A warning beacon stands on top of a post on a mower that works under branches. Between them goes a small platform. The beacon's base is 72 mm across and has two M6 threads in its underside, 25 mm either side of the centre; the post is a 14.3 mm steel bar, fixed centrally beneath. The beacon's 5 mm cable comes up from below beside the post, 10 mm from the centre along the line of the two threads and 10 mm to one side of that line. Round the beacon stands a guard of 4 mm wire, whose three uprights are fixed to the platform on a 40 mm radius. Branches may push on the guard, and the beacon must be replaceable with an ordinary spanner. It is out in all weathers. The shop makes 300 a year.

Everything here stands on one level, so a flat disc is enough. It is laser cut from 3 mm S235, which welds readily to both the post and the guard's wires.

The diameter follows from the guard: uprights on a 40 mm radius, plus 4 mm outside their centres so that there is metal to weld to, makes 88 mm. The beacon's 72 mm base then fits inside the wires with 2 mm to spare all round.

Two 6.6 mm holes, 25 mm from the centre, let M6 screws come up from below. There is about 12 mm between their heads and the post, which leaves room for the weld and a spanner. Post and wires are welded on first and the whole is coated; the beacon is screwed on last.

A third hole, 7 mm across, at x = 10, y = 10, lets the beacon's 5 mm cable through; without it the lamp can't be connected. Both its edges are rounded by 0.3 mm before coating so that they don't chafe the cable. That leaves 3.5 mm between hole and post, 3.2 mm of it flat, enough for a 3 mm weld.

CAD program (CadQuery, mm):

```python
"""Beacon plate."""

import cadquery as cq

T3 = 3.04
CLEAR = {3: 3.4, 4: 4.5, 5: 5.5, 6: 6.6, 8: 9, 10: 11, 12: 13.5}
CAGE_R = 40
CABLE_AT, CABLE_HOLE, CABLE_EDGE = (10, 10), 7, 0.3  # the edge is rounded, to spare the cable

BEACON_SCREWS = [(25, 0), (-25, 0)]

result = (
    cq.Workplane("XY")
    .circle(CAGE_R + 4)
    .pushPoints(BEACON_SCREWS)
    .circle(CLEAR[6] / 2)
    .pushPoints([CABLE_AT])
    .circle(CABLE_HOLE / 2)
    .extrude(T3)
    .edges(cq.selectors.BoxSelector((CABLE_AT[0] - 1, CABLE_AT[1] - 1, -1), (CABLE_AT[0] + 1, CABLE_AT[1] + 1, T3 + 1)))
    .fillet(CABLE_EDGE)
)
```
